- Job: hold the end fitting of a corrugated cable conduit against a cast boss on a robot arm.
- Datum: the conduit's axis and the boss's machined face.
- The fitting has a collar 53 mm across and 3 mm thick that lies on the face. Above it the body is at most 46 mm across, so the part can pass over it.
- The boss is 76 mm across, with a 40 mm cable hole and six M4 threads on a 64 mm circle.
- The conduit flexes as the arm moves; allow a 200 N pull if it snags.
- Exposed to spatter and dust.
- 800 a year.

All the interfaces are round, so this is a turned ring with six drilled holes. 6061-T6 cuts quickly and is ample for 200 N.

The outside matches the boss at 76 mm. A recess of 53.5 mm, 2.8 mm deep, takes the collar. The bore of 46.5 mm slips over the fitting's body, which leaves a lip reaching 3.25 mm over the collar, and 3.7 mm thick.

The recess is 0.2 mm shallower than the collar is thick, so the screws press the fitting on the boss. In a recess of 3 mm, a collar only 0.1 mm thin stays loose by as much, rattles as the arm moves and lets dust in; at 2.8 mm it still has a nip of 0.1 mm. Until the screws are tightened, the ring rests on the collar and stands 0.2 mm off the boss.

Total thickness is 6.5 mm. The 4.5 mm holes leave 3 mm of metal toward the recess, and the 7 mm screw heads stay 2.5 mm inside the rim. The outer edge has a 1 mm chamfer, where hands and cables touch it.

CAD program (CadQuery, mm):

```python
"""Conduit flange."""

import cadquery as cq

INLET_D = 78
CLEAR = {2.5: 2.9, 3: 3.4, 4: 4.5, 5: 5.5, 6: 6.6, 8: 9, 10: 11}

CONDUIT_FLANGE_THICK, CONDUIT_FLANGE_BORE, FITTING_COLLAR = 6.5, 46.5, (53, 3)
COLLAR_NIP = 0.2  # the recess is so much shallower than the collar, which the screws press on the boss

recess = cq.Workplane("XY").circle(FITTING_COLLAR[0] / 2 + 0.25).extrude(FITTING_COLLAR[1] - COLLAR_NIP)

result = (
    cq.Workplane("XY")
    .circle(INLET_D / 2 - 1)
    .circle(CONDUIT_FLANGE_BORE / 2)
    .extrude(CONDUIT_FLANGE_THICK)
    .cut(recess)
    .faces("<Z").edges(cq.selectors.RadiusNthSelector(0)).chamfer(0.3)
    .faces("<Z").edges(cq.selectors.RadiusNthSelector(1)).chamfer(0.5)
    .faces(">Z").edges(cq.selectors.RadiusNthSelector(1)).chamfer(1)
    .faces(">Z").edges(cq.selectors.RadiusNthSelector(0)).chamfer(0.5)
    # screw holes
    .faces(">Z").workplane(origin=(0, 0, 0))
    .polarArray(64 / 2, 0, 360, 6)
    .hole(CLEAR[4])
)
```
